- Hangs a pair of spray nozzles below each rotor of a quadcopter and feeds them at 3.5 bar; 8,000 a year.
- Datum: where the two branch pipes' axes meet the upright axis; x along the nozzles' line, z up.
- Arm clamp: flat underside at z = 76, with two M3 threads opposite each other on a 40 mm circle. Depending on the arm, they lie 57°, 123°, 146° or 34° from x. The nozzles' line must stay the same on all arms.
- Branches: two nylon pipes, 18 mm outside, falling 25° from the datum to both sides, with small ribs 16 to 26 mm along. They are made first.
- Hose cartridge from above: M16×1.5, 19 mm long. Sediment bowl from below: M16×1.5, at z = −27.
- A knock pushes a nozzle's tip, 138 mm from the axis at z = −114, with 100 N from any side.
- Pesticides and sun.

A joint between stem and branches would have to hold both pressure and knocks, so the stem is moulded over the two finished branches. Its arms, about 22 mm thick, grip each out to 36 mm; the ribs melt in and seal. Glass-filled nylon matches the branches and is stiff enough.

The stem is 20 mm outside with a 14.2 mm bore. A 100 N knock across the nozzles' line bends it by 100 N × 175 mm = 17.5 N·m and twists it by 13.8, together about 35 MPa. The bore comes from two cores, one from each end, with 0.5° of draft; flats on the upper one shut the branches' bores while the plastic flows. Both ends thicken to 22.5 mm for M16 threads, 10 mm deep.

The 48 mm flange has eight screw holes, so one moulding suits all four arms with its nozzles in line. Four gussets brace it. A spur for ties stands out at z = 24.

The model, in build123d:

```python
"""Hanger stem."""

import math
from functools import cache
from build123d import *

HEADING = {"front": -33, "rear": 56}  # of the +X arms, from the X axis
CLEAR = {3: 3.4, 4: 4.5, 5: 5.5}  # clearance holes by thread
FLANGE_D, FLANGE_T, FLANGE_PCD = 48, 4, 40
STEM_D, STEM_BORE, STEM_TOP, STEM_END, STEM_BOSS = 20, 14.2, 76, -27, 22.5
FORK_SLOPE, NOZZLE_X, FORK_BLEND, STUB_BLEND = 25, 138, 2, 1
BRANCH_D, BRANCH_BORE, BRANCH_PAST = 18, 12.9, 15
FORK_HUB, FORK_ARM, FORK_L = 23.6, (22.6, 22), 36  # the stem is moulded over the branches' roots
BRANCH_RIBS, CORE_FLAT, CORE_DRAFT = (16, 21, 26), (2.8, 9.6, -14.5), 0.6  # ribs on a root melt into the stem and seal it; the flat that shuts its bore, as x, top and foot
STUB_D = 16
STUB_END = -80
SPUR_Z = 24
UP, DOWN = Vector(0, 0, 1), Vector(0, 0, -1)


def tan(angle):
    return math.tan(math.radians(angle))


def polar(radius, angle):
    return Vector(radius * math.cos(math.radians(angle)), radius * math.sin(math.radians(angle)))


def both_sides(half):
    """A closed outline from its +X half."""
    return [*half, *((-x, y) for x, y in half[::-1] if x)]


def inset(points, by):
    """A polygon with each side moved inward."""
    pts = [Vector(*p) for p in points]
    turn = math.copysign(1, sum(a.cross(b).Z for a, b in zip(pts, pts[1:] + pts[:1])))
    out = []
    for a, b, c in zip(pts[-1:] + pts, pts, pts[1:] + pts[:1]):
        m, n = (Vector(0, 0, turn).cross(d).normalized() for d in (b - a, c - b))
        out.append(tuple(b + (m + n) * (by / (1 + m.dot(n))))[:2])
    return out


def outline(points, radii=0):
    """A face with these corners, rounded by one radius or by one each."""
    pts = [Vector(*p) for p in points]
    radii = radii if isinstance(radii, (list, tuple)) else [radii] * len(pts)
    corners = []
    for a, b, c, r in zip(pts[-1:] + pts, pts, pts[1:] + pts[:1], radii):
        u, v = (a - b).normalized(), (c - b).normalized()
        half = math.acos(u.dot(v)) / 2
        corners.append((b + u * (r / math.tan(half)), b + (u + v).normalized() * (r / math.sin(half) - r), b + v * (r / math.tan(half))) if r else (b,))
    edges = []
    for here, ahead in zip(corners, corners[1:] + corners[:1]):
        edges += [Edge.make_three_point_arc(*here)] if len(here) > 1 else []
        edges.append(Edge.make_line(here[-1], ahead[0]))
    return Face(Wire(edges))


def rectangle(x0, x1, y0, y1):
    return [(x0, y0), (x1, y0), (x1, y1), (x0, y1)]


def prism(plane, points, start, end, draft=0, radius=0, true_at=None):
    """The outline drawn on the plane, from start to end along its normal and narrowing that way by the draft."""
    datum = start if true_at is None else true_at
    faces = [plane.offset(h) * outline(inset(points, (h - datum) * tan(draft)), radius and radius - (h - datum) * tan(draft)) for h in (start, end)]
    with BuildPart(mode=Mode.PRIVATE) as solid:
        loft(faces, ruled=True) if draft else extrude(faces[0], end - start, dir=plane.z_dir)
    return solid.part


def turned(profile, plane=Plane.XY, radii=0):
    """A profile of (radius, height) revolved about the plane's normal."""
    return Solid.revolve(plane * (Plane.XZ * outline(profile, radii)), 360, Axis(plane.origin, plane.z_dir))


def peg(at, way, d, length, draft=0):
    """A round bar or hole from a point, narrowing along its way by the draft."""
    plane = Plane(origin=at, z_dir=way)
    return Solid.make_cone(d / 2, d / 2 - length * tan(draft), length, plane) if draft else Solid.make_cylinder(d / 2, length, plane)


def cut(*tools):
    add(list(tools), mode=Mode.SUBTRACT)


def creases(solid, steeper_than=76, ridges=False):
    """The edges where two faces meet in a sharp valley, or in a sharp ridge."""
    sides, found = {}, []
    for face in solid.faces():
        for edge in face.edges():
            sides.setdefault(edge, []).append(face)
    for edge, faces in sides.items():
        a, b = faces[0].normal_at(edge @ 0.5), faces[-1].normal_at(edge @ 0.5)
        if a.get_angle(b) > steeper_than and solid.is_inside(edge @ 0.5 + (a - b) * 0.2) != ridges:
            found.append(edge)
    return found


ELBOW_Z = -NOZZLE_X * tan(FORK_SLOPE)
FLANGE_ANGLES = sorted({(side * (HEADING[kind] + 90) + turn) % 360 for kind in HEADING for side in (1, -1) for turn in (0, 180)})
ELBOW_X, STUB_L, STUB_WAY = NOZZLE_X / math.cos(math.radians(FORK_SLOPE)), ELBOW_Z - STUB_END, DOWN.rotate(Axis.Y, -FORK_SLOPE)
BRANCH_END, STUB_MOUTH = ELBOW_X + BRANCH_PAST, Vector(ELBOW_X, 0, 0) + STUB_WAY * STUB_L
STEM_THREADS = [((0, 0, STEM_TOP), DOWN, 16, 1.5, 10), ((0, 0, STEM_END), UP, 16, 1.5, 10)]  # mouth, way, thread, pitch, depth


def branch_place(side):
    """A branch lies along X from the middle of the fork."""
    return Rot(0, 0, 90 - 90 * side) * Rot(0, FORK_SLOPE, 0)


@cache
def branch_parts():
    """A branch with its mitred root and the nozzle's boss, and its core."""
    r = BRANCH_D / 2
    ribs = [point for x in BRANCH_RIBS for point in ((r, x - 1), (r + 0.5, x), (r, x + 1))]
    with BuildPart(mode=Mode.PRIVATE) as body:
        add(turned([(0, -5), (r, -5), *ribs, (r, ELBOW_X - 17), (r + 0.5, ELBOW_X - 14), (r + 0.5, BRANCH_END), (0, BRANCH_END)], Plane.YZ, [*[0] * (len(ribs) + 4), 1.4, 0]))
        add(peg(STUB_MOUTH, -STUB_WAY, STUB_D, STUB_L))
        fillet([e for e in creases(body.part, 10) if e.center().X > ELBOW_X - 13], STUB_BLEND)
        split(bisect_by=Plane(Vector(CORE_FLAT[0], 0, 0).rotate(Axis.Y, -FORK_SLOPE), z_dir=Vector(1, 0, 0).rotate(Axis.Y, CORE_DRAFT - FORK_SLOPE)))
    return body.part, peg((BRANCH_END, 0, 0), (-1, 0, 0), BRANCH_BORE, BRANCH_END + 6, 0.7)


@cache
def stem_parts():
    """The hanger's solid stem, and its cores from above and from below."""
    (flat, top, foot), lean, flange = CORE_FLAT, tan(CORE_DRAFT), Pos(0, 0, STEM_TOP)
    with BuildPart(mode=Mode.PRIVATE) as body:
        add(turned([(0, STEM_TOP - 1), (STEM_BOSS / 2, STEM_TOP - 1), (STEM_BOSS / 2, STEM_TOP - 12), (STEM_D / 2, STEM_TOP - 15), (STEM_D / 2, SPUR_Z), (FORK_HUB / 2, 0), (STEM_BOSS / 2, STEM_END), (0, STEM_END)]))
        for side in (1, -1):
            add(branch_place(side) * turned([(0, 0), (FORK_ARM[0] / 2, 0), (FORK_ARM[1] / 2, FORK_L - 7), (BRANCH_D / 2 + 0.9, FORK_L), (0, FORK_L)], Plane.YZ, [0, 0, 20, 0, 0]))
        fillet([e for e in creases(body.part, 25) if e.center().Z < SPUR_Z - 1], FORK_BLEND)
        add(flange * (peg((0, 0, 0), DOWN, FLANGE_D, FLANGE_T) & prism(Plane.YZ, [(-30, 1), (30, 1), (30, 30 * tan(0.6) - FLANGE_T), (0, -FLANGE_T), (-30, 30 * tan(0.6) - FLANGE_T)], -30, 30)))
        gusset = turned([(0, -1), (FLANGE_D / 2 - 1, -1), (FLANGE_D / 2 - 1, -FLANGE_T), (STEM_D / 2, -12), (0, -12)]) & prism(Plane.XZ, rectangle(-1.3, 1.3, -30, 0), 5, 30, 1)
        add([flange * Rot(0, 0, turn) * gusset for turn in (0, 90, 180, 270)])
        add(peg((0, STEM_D / 2 - 2, SPUR_Z), (0, 1, 0), 5, 16, 3))  # tie-off spur with its gusset
        add(prism(Plane.XZ, rectangle(-1.4, 1.4, SPUR_Z - 14, SPUR_Z), -STEM_D / 2 + 2, -STEM_D / 2 - 11, -1.5) & prism(Plane.YZ, [(0, SPUR_Z - 22), (22, SPUR_Z), (0, SPUR_Z)], -5, 5))
    screws = [flange * peg(polar(FLANGE_PCD / 2, angle), DOWN, CLEAR[3] + 0.1, FLANGE_T, 1) for angle in FLANGE_ANGLES]
    flats = prism(Plane.XZ, both_sides([(STEM_D, STEM_TOP), (STEM_D, top), (flat + top * lean, top), (flat + foot * lean, foot)]), -STEM_D, STEM_D)
    upper, lower = peg((0, 0, STEM_TOP), DOWN, STEM_BORE, STEM_TOP - foot, 0.5) & flats, peg((0, 0, STEM_END), UP, STEM_BORE, foot - STEM_END, 0.5)
    return body.part, [upper, *screws], [lower]


body, upper, lower = stem_parts()
with BuildPart() as stem:
    add(body)
    cut(*(branch_place(side) * branch_parts()[0] for side in (1, -1)))
    cut(*upper, *lower)
    cut(*(peg(at, way, d, depth) for at, way, d, _, depth in STEM_THREADS))

result = stem.part
```
